- Mounts a small motor beside a shaft, so that its pinion meshes with a gear round that shaft. The gear sits on a reducer's hollow input and turns apart from the shaft; the 20 degree teeth have 0.12 mm of backlash.
- Origin: the shaft's axis; the shaft is 17 mm thick and passes through.
- Three pillars with M3 threads carry the plate, on a 37 mm radius at 0, 120 and 240 degrees.
- Motor axis at (19.25, 33.34), which is 38.5 mm from the shaft. Its face is 35 across, with a 13.94 mm spigot 2 high and three M2.5 threads on a 13 mm radius at 60, 180 and 300 degrees.
- Two other motors, 38 mm in diameter, pass at (60.3, 19.5) and (60.3, -19.5), and may be set 1 mm closer in x.
- Tooth force 42 N at peak; the motor weighs 0.36 kg and stands 89 mm off the plate.
- Inside a closed hull. Ten a year.

Four points need joining: three pillars and a motor. The outline is simply a band drawn round them, with a 4.5 mm radius at each pillar and 19 at the motor, so the motor's whole face is backed. Its straight edge passes the upper neighbouring motor with 1.5 mm to spare, or 0.5 when that motor is set close. 

The 14 mm motor bore locates the spigot and is chamfered on the motor's side. The screw holes are 3.4 mm for the pillars and 2.9 for the motor. A 26 mm bore clears the shaft by 4.5 all round.

At 42 N of tooth force, 5 mm of 6061 is ample. I mill outline and bores from one side, with the plate standing on a foot of its own stock that is faced off afterwards, so their positions come from a single clamping. The pillar holes still let the plate shift 0.2 mm each way, and 0.2 toward the shaft would take 0.15 off the backlash, more than there is. So the plate is shifted until the pinion runs free with a trace of play through a whole turn of the gear, and only then are the pillar screws tightened.

The part in CadQuery (millimetres):

```python
"""Motor plate."""

import math
import cadquery as cq

CLEAR = {2.5: 2.9, 3: 3.4, 4: 4.5, 5: 5.5, 6: 6.6}  # clearance holes
LEAD_IN = 0.5
WAVE_BOLT_R = 37
MODULE = 1
GEAR_TEETH = 56
PINION_TEETH = 21
GEAR_CENTRES, GEAR_ANGLE = MODULE * (GEAR_TEETH + PINION_TEETH) / 2, 60
MOTOR_PLATE_T = 5
MOTOR_PLATE_BORE = 26
MOTOR_PILOT_D = 14
MOTOR_BOLT_R, MOTOR_LOBE_R, PILLAR_LOBE_R = 13, 19, 4.5


def polar(r, angle):
    return r * math.cos(math.radians(angle)), r * math.sin(math.radians(angle))


def ring(r, count, start=0):
    return [polar(r, start + 360 * k / count) for k in range(count)]


def round_hull(*circles):
    """The outline round circles (x, y, r), given anticlockwise."""
    pairs = list(zip(circles, circles[1:] + circles[:1]))
    normals = [math.degrees(math.atan2(b[1] - a[1], b[0] - a[0]) - math.acos((a[2] - b[2]) / math.dist(a[:2], b[:2]))) for a, b in pairs]

    def rim(c, angle):
        x, y = polar(c[2], angle)
        return c[0] + x, c[1] + y

    outline = cq.Workplane("XY").moveTo(*rim(circles[0], normals[-1]))
    for k, (a, b) in enumerate(pairs):
        sweep_angle = (normals[k] - normals[k - 1]) % 360
        outline = outline.threePointArc(rim(a, normals[k - 1] + sweep_angle / 2), rim(a, normals[k]))
        outline = outline.lineTo(*rim(b, normals[k]))
    return outline.close()


PILLARS = ring(WAVE_BOLT_R, 3)
FLIPPER_MOTOR_AT = polar(GEAR_CENTRES, GEAR_ANGLE)
FLIPPER_MOTOR_BOLTS = [(FLIPPER_MOTOR_AT[0] + x, FLIPPER_MOTOR_AT[1] + y) for x, y in ring(MOTOR_BOLT_R, 3, GEAR_ANGLE)]


def make_motor_plate():
    lobes = [(*at, PILLAR_LOBE_R) for at in PILLARS]
    return (
        round_hull(lobes[0], (*FLIPPER_MOTOR_AT, MOTOR_LOBE_R), *lobes[1:])
        .extrude(MOTOR_PLATE_T)
        .faces(">Z")
        .workplane(origin=(0, 0, MOTOR_PLATE_T))
        .tag("top")
        .hole(MOTOR_PLATE_BORE)
        .workplaneFromTagged("top")
        .pushPoints([FLIPPER_MOTOR_AT])
        .cskHole(MOTOR_PILOT_D, MOTOR_PILOT_D + 2 * LEAD_IN, 90)
        .workplaneFromTagged("top")
        .pushPoints(PILLARS)
        .hole(CLEAR[3])
        .workplaneFromTagged("top")
        .pushPoints(FLIPPER_MOTOR_BOLTS)
        .hole(CLEAR[2.5])
    )


result = make_motor_plate()
```
